A pool robot's lid swings on two arms, whose hinge lies hidden under the fixed top cover. We need 40,000 arms a year, two for each robot.

Datum: the hinge axis, lid shut, distances to the rear and upward.

- Hinge: a 4 mm grooved pin, 32 mm long, fast in the arm. It turns in two lugs of the cover with 25.4 mm between them.
- Lid: two bosses for 2.9 mm screws, 56 and 68 mm to the rear, with their faces 3.4 mm up.
- Cover: the top corner of its rear edge lies up to 36.0 mm from the axis, and the arm must pass round it. The underside of that edge is 3.5 mm below the axis, up to 36 mm to the rear, and serves as the stop.
- Deck: its notch ends 46.4 mm to the rear.
- Basket: its rim lies under the arm's foot from 48 mm to the rear, with its top 1 mm below the axis.
- The lid opens 92 degrees and leans there. A push of 20 N at its edge, 203 mm out, can put 4 N·m on one arm.
- Chlorinated water and sun.

The arm has to hook round the cover's edge, so it is a goose-neck. Its arc runs from 36.5 mm, just outside the cover's corner, to 45 mm, just inside the deck's notch. A spoke from the arc to the hinge comes up under the cover's edge at 92 degrees and stops the lid.

Glass-filled polypropylene stands the water and is stiff enough. The arc is an open channel with 2.5 mm walls and crossed ribs, which avoids a thick section. The mould parts across the 24 mm width, and a slide forms the ribs.

The weakest place is the foot, 4.0 mm thick, at its first screw hole. Draft thins it to 3.7 mm at its sides. A push in the middle of the lid's edge gives 10 N x 147 mm there, over a section modulus of 49 mm³, or 30 MPa. At a corner one arm takes it all, at 60 MPa. The material takes about 70 MPa. A foot of 3.6 mm would reach 75 MPa and be too weak for that push. The underside of the thicker foot still clears the basket's rim by 0.4 mm. The spoke at the stop carries about as much as the foot, so that case still has to be tested.

The pin's hole is 3.92 mm in the middle and opens slightly toward both sides, so the pin's grooves grip at the centre. The two screw holes lie across the mould's draw and are drilled in a jig.

CAD program (build123d, mm):

```python
"""Hinge arm, drawn about the hinge axis with the lid upright: z is the brief's distance to the rear, y its distance upward."""

import math
from build123d import *

WALL = 2.5
DRAFT = 0.7  # degrees
CUT = Mode.SUBTRACT
KEEP = Mode.INTERSECT
SIDES = (-1, 1)
DECK_Z = 172
HINGE_Z = 173
LID_OPEN = 92
ARM_W = 24
ARM_RADII = (36.5, 45)
ARM_SCREWS, ARM_SEAT, ARM_FOOT = (56, 68), 3.4, 4.0  # from the hinge, along the lid and above it; the foot's thickness


def lean(height, angle=DRAFT):
    return abs(height) * math.tan(math.radians(angle))


def polar(radius, angle, centre=(0, 0)):
    return centre[0] + radius * math.cos(math.radians(angle)), centre[1] + radius * math.sin(math.radians(angle))


def across(x):
    return Plane.YZ.offset(x)


def facing(y):
    return Plane.XZ.offset(-y)


def pair(shape):
    """A feature and its mirror image on the left side."""
    return [shape, shape.mirror(Plane.YZ)]


def oblong(plane, u0, u1, v0, v1, radius=0):
    with BuildSketch(plane) as sketch:
        with Locations(((u0 + u1) / 2, (v0 + v1) / 2)):
            if radius:
                RectangleRounded(abs(u1 - u0), abs(v1 - v0), radius)
            else:
                Rectangle(abs(u1 - u0), abs(v1 - v0))
    return sketch.sketch


def discs(plane, d, spots=((0, 0),)):
    with BuildSketch(plane) as sketch:
        with Locations(*spots):
            Circle(d / 2)
    return sketch.sketch


def figure(plane, points, radii=()):
    """A polygon; radii round its corners, one for each point."""
    with BuildSketch(plane) as sketch:
        Polygon(*points, align=None)
        for point, radius in zip(points, radii):
            if radius:
                fillet(sketch.vertices().sort_by_distance((*point, 0))[0], radius)
    return sketch.sketch


def block(x0, x1, y0, y1, z0, z1):
    return Solid.make_box(abs(x1 - x0), abs(y1 - y0), abs(z1 - z0), Plane((min(x0, x1), min(y0, y1), min(z0, z1))))


def turned(points, radii=(), at=(0, 0, 0), arc=360):
    """A profile of (radius, height) points, revolved about an upright axis."""
    with BuildPart() as part:
        revolve(figure(Plane.XZ, points, radii), Axis.Z, arc)
    return Pos(*at) * part.part.solid()


def wedge(plane, points, height, angle=DRAFT):
    """A drafted prism with sharp corners on a polygon."""
    turn = math.copysign(1, sum(a[0] * b[1] - b[0] * a[1] for a, b in zip(points, points[1:] + points[:1])))
    far = []
    for a, b, c in zip(points[-1:] + points[:-1], points, points[1:] + points[:1]):
        n, m = (Vector(p[1] - q[1], q[0] - p[0]).normalized() * turn for p, q in ((a, b), (b, c)))
        far.append(Vector(b) + (n + m) * (lean(height, angle) / (1 + n.dot(m))) + Vector(0, 0, height))
    near, far = ([plane.from_local_coords(Vector(p)) for p in end] for end in (points, far))
    walls = [[near[k - 1], near[k], far[k], far[k - 1]] for k in range(len(near))]
    return Solid(Shell([Face(Wire.make_polygon(corners)) for corners in (near, far, *walls)]))


def cones(spots, d, start, end, angle=DRAFT):
    """Drafted pins, d across at start and narrower at end."""
    return [turned([(0, start), (d / 2, start), (d / 2 - lean(end - start, angle), end), (0, end)], at=(*spot, 0)) for spot in spots]


def outboard(shapes):
    """Features drawn along z with (y, z) spots, laid along x on both sides."""
    return [copy for shape in shapes for copy in pair(Plane.YZ.location * shape)]


ARM_FACE = Plane((0, *polar(52, 135)), x_dir=(1, 0, 0), z_dir=(0, *polar(1, 135)))
ARM_SPOKE = (DECK_Z - WALL - HINGE_Z - 4.3, DECK_Z - WALL - HINGE_Z)  # it stops the open lid under the cover's edge
ARM_TILT = LID_OPEN - 90


def arm_outline(x, thin):
    inner, outer = ARM_RADII[0] + thin, ARM_RADII[1] - thin
    with BuildSketch(across(x)) as sketch:
        Circle(outer)
        Circle(inner, mode=CUT)
        add(oblong(Plane.XY, -60, ARM_SEAT - thin, -20, 60), mode=KEEP)
        add(Rot(0, 0, ARM_TILT) * oblong(Plane.XY, -60, 0, -30, ARM_SPOKE[0] + thin), mode=CUT)
        add(Rot(0, 0, ARM_TILT) * figure(Plane.XY, [(-40, ARM_SPOKE[0] + thin), (-4 - thin, ARM_SPOKE[0] + thin), (0.5 - thin, ARM_SPOKE[1] - thin), (-40, ARM_SPOKE[1] - thin)]))
        add(oblong(Plane.XY, ARM_SEAT - ARM_FOOT + thin, ARM_SEAT - thin, 40, ARM_SCREWS[1] + 6 - thin))
        Polygon((-14, 40), (ARM_SEAT - 1, 40), (ARM_SEAT - 1, 47.5 - 2 * thin), (-14, 42 - 2 * thin), align=None)
        Circle(4.7 - thin)
    return sketch.sketch


def moulded_arm():
    half, floor = ARM_W / 2, ARM_RADII[0] + WALL
    edge, nodes = half - WALL, (-22, -3, 17)
    with BuildPart() as channel:
        add(wedge(ARM_FACE, [(-edge, -40), (edge, -40), (edge, 60), (-edge, 60)], -45))
        extrude(discs(across(0), 2 * floor), amount=half, both=True, mode=CUT)
        add([block(-half, half, ARM_SEAT - ARM_FOOT - 0.1, 60, 0, 100), Rot(ARM_TILT, 0, 0) * block(-half, half, -70, 0, -40, ARM_SPOKE[0] + WALL)], mode=CUT)  # the first leaves the foot its full thickness
        for low, high in zip(nodes, nodes[1:]):  # crossed ribs
            for s in SIDES:
                add(wedge(ARM_FACE, [(-half, (low + high) / 2 - s * 12 - 0.8), (half, (low + high) / 2 + s * 12 - 0.8), (half, (low + high) / 2 + s * 12 + 0.8), (-half, (low + high) / 2 - s * 12 + 0.8)], -30, -DRAFT), mode=CUT)
        add(wedge(ARM_FACE, [(-0.6, -42), (0.6, -42), (0.6, 36), (-0.6, 36)], -45, -DRAFT), mode=CUT)
    with BuildPart() as arm:
        for s in SIDES:
            loft([arm_outline(0, 0), arm_outline(s * half, lean(half))], ruled=True)
        add(channel.part, mode=CUT)
        add(outboard(cones([(0, 0)], 3.92, 0, half, -DRAFT)), mode=CUT)
    return arm.part


with BuildPart() as arm:
    add(moulded_arm())
    extrude(discs(facing(ARM_SEAT), 3.3, [(0, run) for run in ARM_SCREWS]), amount=ARM_FOOT, mode=CUT)

result = arm.part
```
